- Holds a garden bell of 5.4 kg under the top of a steel ring, and lets it rock 25 degrees every way.
- Datum: the ring's inner face. An M8 nut, 6.8 mm high, is welded there, thread upright. The hook may be welded to the nut but must not press on the ring, which has no hole.
- The bell hangs by a link of 12.7 mm round bar with an opening 24.6 mm wide. Its bar should rest 50 to 60 mm below the datum, on the nut's axis.
- Loads: 300 N straight down; a 100 N sideways tug at the link.
- The bell must come off by hand without tools, but only when lifted 20 mm or more.
- Outdoors; 24 a year.

The sideways tug governs. At 46.7 mm below the nut, 100 N gives 4.7 Nm, or about 176 MPa at the root of an M8 thread. I choose S355 rod, which keeps a factor of two.

The rod is 7.94 mm thick, threaded and bent cold. Its eye is 27 mm across inside and centred under the shank, so the bell's weight pulls in line with the thread. The neck is bent to an inside radius of about one rod diameter.

The thread is 8 mm long. It goes 6.3 mm into the nut and stops 0.5 mm short of the ring. The thread alone does not lock: the swinging bell could turn the hook against the ring, or out of the nut. So I have the hook welded to the nut, with a small fillet all round, before the bell is hung. The fillet also covers the 1.7 mm of thread that is left below the nut.

The eye is open on one side, and its tip stands 21.5 mm above the resting point, which sets the lift. The tip is ground at 45 degrees on the inside, so a link set down on it is led into the eye.

The model, in OpenSCAD:

```openscad
// Hook. Its origin is the middle of the eye.

$fn = 96;
eps = 0.01;

thread_d = 8;
hook_d = 7.938;
hook_r = 17.5;
hook_drop = 40;  // from the ring to the middle of the eye
hook_neck_r = 12;  // open at the back
hook_tip = 8;
hook_chamfer = 0.6;
hook_bevel = 6.5;  // at 45 degrees on the inside of the tip: it leads the link down into the eye
hook_thread = 8;  // the thread ends in the nut, just clear of the ring's unbroken wall
hook_clear = 0.5;
hook_top = hook_drop - hook_clear;

// An eye centred under its shank: the angle of the bend at its neck, and the height at which that bend starts.
function crook(radius, neck_r) =
    let (angle = acos(neck_r / (radius + neck_r)))
    [angle, (radius + neck_r) * sin(angle)];

angle = crook(hook_r, hook_neck_r)[0];
start = crook(hook_r, hook_neck_r)[1];
neck_steps = ceil($fn * angle / 360);
eye_steps = ceil($fn * (180 + angle) / 360);

// Each station: y, z, tilt of the section, diameter of the section
path = [
    [0, hook_top - hook_thread + eps, 0, hook_d],
    for (i = [0 : neck_steps])
        let (a = -angle * i / neck_steps)
        [hook_neck_r * (cos(a) - 1), start + hook_neck_r * sin(a), a, hook_d],
    for (i = [1 : eye_steps])
        let (a = -angle + (180 + angle) * i / eye_steps)
        [-hook_r * cos(a), -hook_r * sin(a), a, hook_d],
    [hook_r, hook_tip - hook_chamfer, 180, hook_d],
    [hook_r, hook_tip, 180, hook_d - 2 * hook_chamfer]
];

// Round bar through all stations of a path in the YZ plane
module sweep(path) {
    n = $fn;
    last = len(path) - 1;
    points = [
        for (p = path, i = [0 : n - 1])
            let (t = 360 * i / n, u = p[3] / 2 * cos(t), v = p[3] / 2 * sin(t))
            [u, p[0] + v * cos(p[2]), p[1] + v * sin(p[2])]
    ];
    faces = [
        [for (i = [n - 1 : -1 : 0]) i],
        for (k = [0 : last - 1], i = [0 : n - 1])
            let (j = (i + 1) % n, a = k * n, b = a + n)
            each [[a + i, a + j, b + j], [a + i, b + j, b + i]],
        [for (i = [0 : n - 1]) last * n + i]
    ];
    polyhedron(points = points, faces = faces, convexity = 6);
}

// M8; locked by a small fillet weld all round, under the nut
module thread() {
    r = thread_d / 2;
    translate([0, 0, hook_top - hook_thread])
        rotate_extrude()
            polygon([
                [0, 0],
                [r, 0],
                [r, hook_thread - hook_chamfer],
                [r - hook_chamfer, hook_thread],
                [0, hook_thread]
            ]);
}

module bevel() {
    translate([0, hook_r - hook_d / 2, hook_tip])
        rotate([45, 0, 0])
            cube([2 * hook_d, 2 * hook_bevel, sqrt(2) * hook_bevel], center = true);
}

module hook() {
    difference() {
        union() {
            sweep(path);
            thread();
        }
        bevel();
    }
}

hook();
```
